Inside a small robot's base, loose sensor leads must be kept off a turning wheel, and up to three leads of 1.5 mm on each side need to be led past it. Measured from the floor under the robot's axis, with x outward, the 60 mm wheel turns at 60 rpm about a line at z = 30; its rollers fill x = 85 to 109 and its hub, with bosses and bolt heads, x = 84.5 to 110; its servo stands behind it from x = 57.5 to 82.5, 24 mm wide, and has four M2 threads on a 17 mm square, centred at x = 70, in its top at z = 65.3. Tray walls stand at y = ±34.3 and screw towers, 8.6 mm across, at x = 82, y = ±38, the servo's bracket reaches up to z = 18.4 at the foot and the heads of its screws, 4.9 mm across at x = 78, y = ±18, to z = 20.5, sensor screws end at x = 113.6, and the shell's roof lies above z = 70; with three wheels to a robot, the yearly need is 3,000.

The guard carries almost no load but must fit closely, so it is a 1.5 mm ABS moulding, open at the foot. An arch of 32 mm inner radius with closed ends leaves 2 mm to the rollers all round, and 1.3 mm to the bolt heads on the hub's outer face. Its outer end lies near x = 112.7 at the height of the sensor screws, 0.9 mm short of them.

A saddle joins the arch and straddles the servo with 0.1 mm a side at the top, which the draft opens to 0.6 mm at the foot. Two M2 screws go into the outer pair of threads in the servo's top, so the guard is located from the drive itself. The foot ends at z = 19, clear of the bracket, and the arch's inner end passes the heads of the bracket's screws by 0.6 mm.

On each shoulder of the arch stands a comb with three slots. They are 1.4 mm wide at the bottom, so a 1.5 mm lead is pressed in and stays. All walls draw upward from the foot, so no slide is needed.

The model, in CadQuery:

```python
"""Wheel guard. It shuts the wheel off from the leads, and stands between the tray's walls. The leads are pressed into the slots of its two combs."""

import math
import cadquery as cq

SHUT_OFF = 3.5  # lean of an opening's sides where cavity and core shut on each other
MOULD_PLAY = 0.2
BOTH = (1, -1)
CLEAR = {2: 2.2, 2.2: 2.4, 2.6: 2.9}
SERVO_TAIL = 35.3
SERVO_SIDE = 12
SERVO_FACE = 12.5
HORN_FACE = 16
TAIL_PITCH = 8.5
WHEEL_R, WHEEL_HORN = 30, 86  # the rollers pass 4.6 behind the screws of the cap's sensor, with the guard's wall between
ROLLER_AT = 23.5
HUB_HALF = 5.5
DRIVE_X = WHEEL_HORN - HORN_FACE - SERVO_FACE  # the servo's rear face
GUARD_WALL, GUARD_GAP, GUARD_EDGE, GUARD_FOOT_Z = 1.5, 2, 6, 19  # a hood over each wheel; the gap is to the rollers, all round
GUARD_SCREW_X, GUARD_SEAT_Z = DRIVE_X + SERVO_FACE + TAIL_PITCH, WHEEL_R + SERVO_TAIL  # it is screwed to the servo's tail
COMB_X, COMB_Z, COMB_SLOTS = 92, 56, {"range": 24, "homing": 27, "floor": 30}  # on each of its shoulders, a slot for each lead
SENSE = 1.5


def tan(degrees):
    return math.tan(math.radians(degrees))


def prism(width, height, x, y, start, end, draft):
    """A rectangle drawn out from start to end along z; draft narrows it toward end."""
    narrower = 2 * abs(end - start) * tan(draft)
    return (
        cq.Workplane("XY", origin=(x, y, start))
        .rect(width, height)
        .workplane(offset=end - start)
        .rect(width - narrower, height - narrower)
        .loft(ruled=True)
    )


def nose(radius, slope):
    """Where two lines meet that leave a circle at this slope."""
    return radius / math.sin(math.radians(slope))


def guard_hood(inset=0.0):
    """An arch round the wheel, closed at both ends; with inset, the room inside it."""
    radius, foot = WHEEL_R + GUARD_GAP + GUARD_WALL, GUARD_FOOT_Z - 5
    middle, length = WHEEL_HORN + 2 * HUB_HALF, 2 * (HUB_HALF + radius - ROLLER_AT)
    arch, floor = radius - inset, foot + inset
    side = (WHEEL_R + nose(arch, 1) - floor) * tan(1)
    u, v = arch * math.cos(math.radians(1)), WHEEL_R + arch * math.sin(math.radians(1))
    return (
        cq.Workplane("YZ", origin=(middle - length, 0, 0))
        .moveTo(-side, floor)
        .lineTo(side, floor)
        .lineTo(u, v)
        .threePointArc((0, WHEEL_R + arch), (-u, v))
        .close()
        .extrude(2 * length)
        .intersect(prism(length - 2 * inset, 3 * radius - 2 * inset, middle, 0, WHEEL_R + radius + 1, foot - 1, -0.6))
        .faces("<X or >X")
        .edges("not <Z")
        .fillet(GUARD_EDGE - inset)
    )


def guard_saddle(inset=0.0):
    """It straddles the servo; with inset, the room for the servo, which is open toward the robot's middle."""
    back, front, top = DRIVE_X, DRIVE_X + 2 * SERVO_FACE + 2 * GUARD_WALL, GUARD_SEAT_Z + GUARD_WALL
    width = 2 * (SERVO_SIDE + GUARD_WALL) + MOULD_PLAY
    saddle = prism(front - back - 2 * inset, width - 2 * inset, (front + back) / 2, 0, top - inset, GUARD_FOOT_Z - 2, -0.6)
    if inset:
        saddle = saddle.edges().filter(
            lambda e: e.Center().x > back + 5 and e.Center().z > GUARD_FOOT_Z
        ).fillet(GUARD_WALL / 2)
    kept = (
        cq.Workplane("XZ")
        .polyline([
            (GUARD_SCREW_X - 3 + 10 * tan(SHUT_OFF), top + 10),
            (GUARD_SCREW_X - 3 - 60 * tan(SHUT_OFF), top - 60),
            (front + 5, top - 60),
            (front + 5, top + 10),
        ])
        .close()
        .extrude(width, both=True)
    )
    return saddle.intersect(kept)


first, *_, last = COMB_SLOTS.values()

# the seam where the saddle runs into the hood
guard = guard_hood().union(guard_saddle())
guard = (
    guard.edges(cq.selectors.BoxSelector((79, -15, GUARD_FOOT_Z), (86.5, 15, GUARD_SEAT_Z)))
    .filter(lambda e: e.BoundingBox().zmax < GUARD_SEAT_Z)
    .fillet(GUARD_WALL / 2)
)

# the combs, each drawn from its free edge to its root
for s in BOTH:
    guard = guard.union(
        prism(GUARD_WALL, last - first + 3 * SENSE, COMB_X, s * (first + last) / 2, COMB_Z + 3.5, WHEEL_R, -0.6)
    )

# the room for the wheel and the servo, and the open foot
guard = guard.cut(guard_hood(GUARD_WALL)).cut(guard_saddle(GUARD_WALL))
guard = guard.cut(cq.Workplane("XY", origin=(0, 0, GUARD_FOOT_Z)).rect(300, 300).extrude(-20))

# the combs' slots
for s in BOTH:
    for t in COMB_SLOTS.values():
        guard = guard.cut(prism(4, SENSE - 0.1, COMB_X, s * t, COMB_Z - 1, COMB_Z + 4, -1))

# the screw holes
guard = guard.cut(
    cq.Workplane("XY", origin=(GUARD_SCREW_X, 0, GUARD_SEAT_Z + GUARD_WALL))
    .pushPoints([(0, s * TAIL_PITCH) for s in BOTH])
    .circle(CLEAR[2] / 2)
    .extrude(-2 * GUARD_WALL)
)

result = guard
```
